This is the left flank of a warehouse robot, the side with the charging socket; trolleys will knock it, and it must come off alone. From the floor point midway between the drive wheels (x out, y rearward, z up), the frame's screw faces lie at x = 234.5 with M4 at y = ±248, z = 63 and 157.5. The frame's upper corner is at x = 217.5, z = 174. A wheel-arch trim sits in the part with a lip of radius 79.7 about y = 0, z = 77, open downward. A flap of 73.8 x 58.8 lies flush at y = 165.5, z = 120. The seams to the end covers lie at y = ±256. On top, the part runs in to a wall at x = 172, which turns inward at 45° from y = ±243, and stays below z = 200, where the scanners look out; below, it ends above a bumper whose top is at z = 50. From y = ±98.6 to ±138 the bumper's end caps stand up to z = 51.8 just outside the part, from x = 237.3 outward. 150 a year.

Knocks call for a skin that dents before it cracks, and 150 a year is few for a large moulding tool. So I fold it from 2.5 mm 5052 sheet, which is light and bends well.

The sheet rests on the frame's screw faces, which puts its outside at x = 237. It stands upright from 51 to 167 mm, slopes in by 42, and runs level at 196 to within 0.6 mm of the inner wall. Where that wall turns in, round a bend of radius 22, the level top follows it; a straight edge would leave a three-cornered hole at each end, 13 mm wide at the seam. The tips that this gives are cut blunt at x = 161, so that they are not sharp, which widens the gap there to about 1.2 mm. The two bends stiffen the long panel. The slope passes the frame's upper corner with about 5 mm to spare, measured level. The lower edge ends at 51, 1 mm above the bumper's top; at 50 it would lie there with no gap and press on the rubber.

Four M4 screws through 4.5 mm holes hold it, so it comes off without its neighbours: with the screws out, it is lifted 2 mm to clear the bumper's end caps, then drawn outward. The arch has a radius of 80, which leaves the trim's lip 0.3 mm. The port opening is 75 x 60, for a gap of 0.6 mm round the flap. The ends stop 0.3 mm short of the seams at ±256. Open edges are ground off, since hands meet them. Hands meet the long upper edge beside the inner wall too, once the part is off, so it has the same 0.3 mm chamfer.

CAD program (FreeCAD, mm):

```python
"""Port cover."""

import math
import FreeCAD as App
import Part
from FreeCAD import Vector

BODY_X = 237
CLEARANCE, SKIRT_Z, WAIST_Z, TOP_Z = 25, 50, 167, 196
FOOT_GAP = 1  # from the bumper's top, at SKIRT_Z, up to the lower edge
SHOULDER, COVER_T = 42, 2.5
SEAM_Y, SEAM = 256, 0.6
COVER_SCREWS = [(y, z) for y in (-248, 248) for z in (63, 157.5)]
ARCH_Z = 77
ARCH_IN = 78
PORT_Y = 165.5
PORT_Z = 120
PORT_W = 75
PORT_H = 60
NECK_X = 172
NECK_TURN, NECK_R, NECK_TIP = 243, 22, 161  # where the inner wall turns in, its bend's radius, and how far in the level top follows it
EDGE_BREAK = 0.3  # on cut edges that a hand meets
CLEAR = {3: 3.4, 4: 4.5, 5: 5.5, 6: 6.6, 8: 9}
X = Vector(1, 0, 0)
Z = Vector(0, 0, 1)


def outline(corners):
    """A polygon; a third number rounds that corner."""
    points = [Vector(c[0], c[1], 0) for c in corners]
    arcs, ends = [], []
    for i, corner in enumerate(corners):
        point = points[i]
        if len(corner) == 2:
            arcs.append(None)
            ends.append((point, point))
            continue
        radius = corner[2]
        back = (points[i - 1] - point).normalize()
        ahead = (points[(i + 1) % len(points)] - point).normalize()
        half = back.getAngle(ahead) / 2
        start = point + back * (radius / math.tan(half))
        end = point + ahead * (radius / math.tan(half))
        middle = point + (back + ahead).normalize() * (radius / math.sin(half) - radius)
        arcs.append(Part.Arc(start, middle, end).toShape())
        ends.append((start, end))
    edges = []
    for i, arc in enumerate(arcs):
        if arc:
            edges.append(arc)
        edges.append(Part.LineSegment(ends[i][1], ends[(i + 1) % len(ends)][0]).toShape())
    return Part.Face(Part.Wire(edges))


def bent(path, thickness):
    """The section of a bent sheet. The metal lies left of the path; a corner's third number is its inner radius."""
    points = [Vector(p[0], p[1], 0) for p in path]
    ways = [(b - a).normalize() for a, b in zip(points, points[1:])]
    near, far = [], []
    for point, before, after in zip(path, ways[:1] + ways, ways + ways[-1:]):
        other = Vector(point[0], point[1], 0) + Z.cross(before + after) * (thickness / (1 + before.dot(after)))
        left = before.cross(after).z > 0
        near.append((*point[:2], *(r + thickness * left for r in point[2:])))
        far.append((other.x, other.y, *(r + thickness * (not left) for r in point[2:])))
    return outline(near + far[::-1])


def shoulder_section(out, reach):
    """The covers' wall: upright at out, sloping in, then level as far as reach."""
    section = bent([(out, SKIRT_Z + FOOT_GAP), (out, WAIST_Z, COVER_T), (out - SHOULDER, TOP_Z, COVER_T), (reach, TOP_Z)], COVER_T)
    return section.rotated(Vector(0, 0, 0), X, 90)


def arch(radius, x, low):
    left, right = Vector(x, -radius, ARCH_Z), Vector(x, radius, ARCH_Z)
    top = Part.Arc(right, Vector(x, 0, ARCH_Z + radius), left).toShape()
    legs = Part.makePolygon([left, Vector(x, -radius, low), Vector(x, radius, low), right])
    return Part.Face(Part.Wire([top, *legs.Edges]))


def neck_plan():
    """The inner wall's outline beside the level top, with the gap round it."""
    x, y, far = NECK_X + SEAM, NECK_TURN + SEAM * (2 ** 0.5 - 1), 30
    return outline([(x - far, -y - far), (x, -y, NECK_R + SEAM), (x, y, NECK_R + SEAM), (x - far, y + far)])


def cover_ends(cover):
    return [e for e in cover.Edges if abs(abs(e.CenterOfMass.y) - (SEAM_Y - SEAM / 2)) < 1e-4]


def cover_rims(cover):
    """The lower edges with their arch, the port's, and the upper edges beside the inner wall."""
    edges = []
    for edge in cover.Edges:
        c = edge.CenterOfMass
        on_wall = min(abs(c.x - BODY_X), abs(c.x - BODY_X + COVER_T)) < 1e-4
        on_top = min(abs(c.z - TOP_Z), abs(c.z - TOP_Z + COVER_T)) < 1e-4
        # the screw holes, at y = +-248, stay sharp
        if on_wall and abs(c.y) < 240 and c.z < WAIST_Z - 2 * COVER_T:
            edges.append(edge)
        elif on_top and c.x < NECK_X + 2 * SEAM:
            edges.append(edge)
    return edges


def make_side_cover():
    end = SEAM_Y - SEAM / 2
    section = shoulder_section(BODY_X, NECK_TIP).translated(Vector(0, end, 0))
    cover = section.extrude(Vector(0, -2 * end, 0))
    cover = cover.cut(neck_plan().extrude(Z * (TOP_Z + COVER_T)))  # the level top follows the inner wall
    cover = cover.cut(arch(ARCH_IN + 2, BODY_X, CLEARANCE).extrude(X * -COVER_T))
    for y, z in COVER_SCREWS:
        cover = cover.cut(Part.makeCylinder(CLEAR[4] / 2, COVER_T, Vector(BODY_X - COVER_T, y, z), X))
    return cover


def make_port_cover():
    cover = make_side_cover()
    port = Part.makeBox(COVER_T, PORT_W, PORT_H, Vector(BODY_X - COVER_T, PORT_Y - PORT_W / 2, PORT_Z - PORT_H / 2))
    port = port.makeFillet(4, [e for e in port.Edges if abs(e.Length - COVER_T) < 1e-4])
    cover = cover.cut(port)
    return cover.makeChamfer(EDGE_BREAK, cover_rims(cover) + cover_ends(cover))


result = make_port_cover()
Part.show(result)
```
